Small closing piece for the outside of an exoskeleton's hip covers, left and right; 200 a year.

Each cover has a round recess on the hip's axis, 36.4 mm across and 2 mm deep. From its floor a 28 mm hole runs on into the cover. Close it against dust, permanently, and so that it looks finished. Hips brush along door frames and racks, so whatever stands out of the recess must be low and without an edge that catches. There is no other load. At least 10 mm of depth is free behind the recess.

ABS suits the job: it bonds well to a plastic cover, once the paint is off the recess's floor, and prints in minutes at this number.

The cap is a solid disc, 36 mm across, which leaves 0.2 mm all round in the recess. It is 3 mm thick, so 1 mm stands out, and that millimetre is chamfered away at 45° to let a door frame slide over.

A spigot of 27.7 mm reaches 4 mm into the hole. It centres the cap while the adhesive sets, and a chamfer on its end helps it in. The ring of recess floor around it takes the adhesive.

The model, in build123d:

```python
"""Hip cap."""

from build123d import *

LEAD = 0.5
CAP_D = 36
ADD = Mode.ADD


def outline(*points):
    """A polygon; a third number rounds that corner."""
    area = sum(a[0] * b[1] - b[0] * a[1] for a, b in zip(points, points[1:] + points[:1]))
    with BuildSketch() as sketch:
        Polygon(*[p[:2] for p in (points if area > 0 else points[::-1])], align=None)
        for x, y, radius in (p for p in points if len(p) > 2):
            fillet(sketch.vertices().sort_by_distance((x, y, 0))[0], radius)
    return sketch.sketch


def spin(*profile, mode=ADD):
    """Revolves (radius, z) points about z; a third number chamfers that corner."""
    points = []
    for before, p, after in zip(profile[-1:] + profile[:-1], profile, profile[1:] + profile[:1]):
        corner = Vector(*p[:2])
        points += [tuple(corner + (Vector(*q[:2]) - corner).normalized() * p[2])[:2] for q in (before, after)] if len(p) > 2 else [p]
    revolve(Plane.XZ * outline(*points), Axis.Z, mode=mode)


with BuildPart() as cap:
    spin((0, 1), (CAP_D / 2, 1, 1), (CAP_D / 2, -2), (CAP_D / 2 - 4.15, -2), (CAP_D / 2 - 4.15, -6, LEAD), (0, -6))

result = cap.part
```
